The side door of a weatherproof outdoor case closes onto a foam seal. This part gives the seal a continuous face to press on.

- It fills the border of a doorway between two steel posts 306 mm apart and between floor and ceiling plates 1,222 mm apart.
- The foam is stuck to the door. It is 10 mm wide and 6 mm thick, and its outline is 298 × 1,214 mm, centred in the doorway. With the door shut it must be squeezed to 4 mm all round.
- No water may pass between this part and posts, floor or ceiling.
- A technician reaches through, so the clear opening should be at least 250 × 1,150 mm.
- Driving rain and frost; the surrounding frame is painted steel.
- Yearly need: three.

The foam's outer edge is 4 mm inside the doorway and its inner edge 14 mm. A border 15 mm wide therefore carries the full strip with 1 mm to spare, and leaves an opening of 276 × 1,192 mm.

I cut the frame in one piece from 3 mm S235 sheet by laser. Four separate strips would save sheet, but put a joint across the sealing face at each corner, where a leak would start. At three a year the lost middle matters little. The outer edge meets posts, floor and ceiling and is welded to them all round, which closes the water's way behind it. The face is set 4 mm behind the door's inside, so the foam is squeezed by a third. Inner and outer corners have a 2 mm radius. It is painted with the frame.

CAD program (CadQuery, mm):

```python
"""Door landing."""

import cadquery as cq

SHEET = 2
WINDOW_H = 1222
POST_D = 40
BACKDROP_Y = 345
BACKDROP_T = 3
REAR_POST_Y = BACKDROP_Y + BACKDROP_T + POST_D / 2
DOORWAY = (SHEET + POST_D, REAR_POST_Y - POST_D / 2)
LANDING_W = 15
LANDING_T = 3
width = DOORWAY[1] - DOORWAY[0]
height = WINDOW_H
wide = LANDING_W
t = LANDING_T

opening = (
    cq.Workplane("XY")
    .rect(width - 2 * wide, height - 2 * wide)
    .extrude(t)
    .edges("|Z")
    .fillet(2)
)

result = (
    cq.Workplane("XY")
    .rect(width, height)
    .extrude(t)
    .edges("|Z")
    .fillet(2)
    .cut(opening)
)
```
